Two of these blocks join a saw's crosscut fence to its carriage, one at the fence's pivot and one at its angle lock; 3,000 are needed a year. The same part must serve both places, where it stands facing opposite ways.

1. One block turns on a 25 mm steel post. The other turns on a 24.9 mm sleeve, 39.5 mm tall, and is clamped down on the carriage by a washer and lever above; the sleeve must stay free.
2. The fence's back runs 15 mm from the post's axis. It has a slot 20 mm above the carriage for M6 square nuts.
3. An M6 × 40 thumb screw with a 3 mm washer passes through the block and must reach 7 mm into the fence.
4. 50 N at the fence's end loads a block with up to 200 N across its bore.
5. The blocks slide on a ground iron top, indoors and in dust.

One block for both places means that it must work either way up. I therefore put the thumb screw's hole at mid-height, 20 mm up in a block 40 mm tall, which is also the height of the fence's slot. At 40 mm it stands half a millimetre above the 39.5 mm sleeve, so the lever clamps the block and not the sleeve.

The thumb screw fixes the depth: 40 − 3 − 7 = 30 mm. With the bore in the middle, the fence's back comes 15 mm from the post's axis as asked.

The bore is reamed to 25.03 mm, a close running fit on the post. The thinnest walls beside it are 2.5 mm. The fence loads the block square to its own length, so the post or sleeve presses on one of these walls and bends it. Taken as a plain beam 25 mm long, 2.5 mm thick and 35 mm tall, since the 5 mm hole takes the rest of the height, the wall sees 200 × 25 / 4 = 1,250 N·mm, or 34 MPa; 6063-T6 yields at about 160 MPa. The 6.6 mm screw hole is 18 mm from the bore's centre, which leaves 2.2 mm between them.

Aluminium 6063-T6 flat bar is sawn, reamed, drilled and anodised.

The model, in CadQuery:

```python
"""Fence block."""

import cadquery as cq

POST_D = 25
BLOCK_W = 30
BLOCK_H = 40
THUMB_X = 18

fence_block = (
    cq.Workplane("XY")
    .moveTo((-17 + 30) / 2, 0)
    .rect(30 + 17, BLOCK_W)
    .moveTo(0, 0)
    .circle((POST_D + 0.03) / 2)
    .extrude(BLOCK_H / 2, both=True)
)

front = cq.Workplane("XZ", origin=(0, -BLOCK_W / 2, 0))
fence_block = (
    fence_block.copyWorkplane(front)
    .pushPoints([(THUMB_X, 0)])
    .hole(6.6, BLOCK_W)
    .copyWorkplane(front)
    .pushPoints([(0, 0)])
    .hole(5, BLOCK_W / 2)  # open into the bore
)

result = fence_block
```
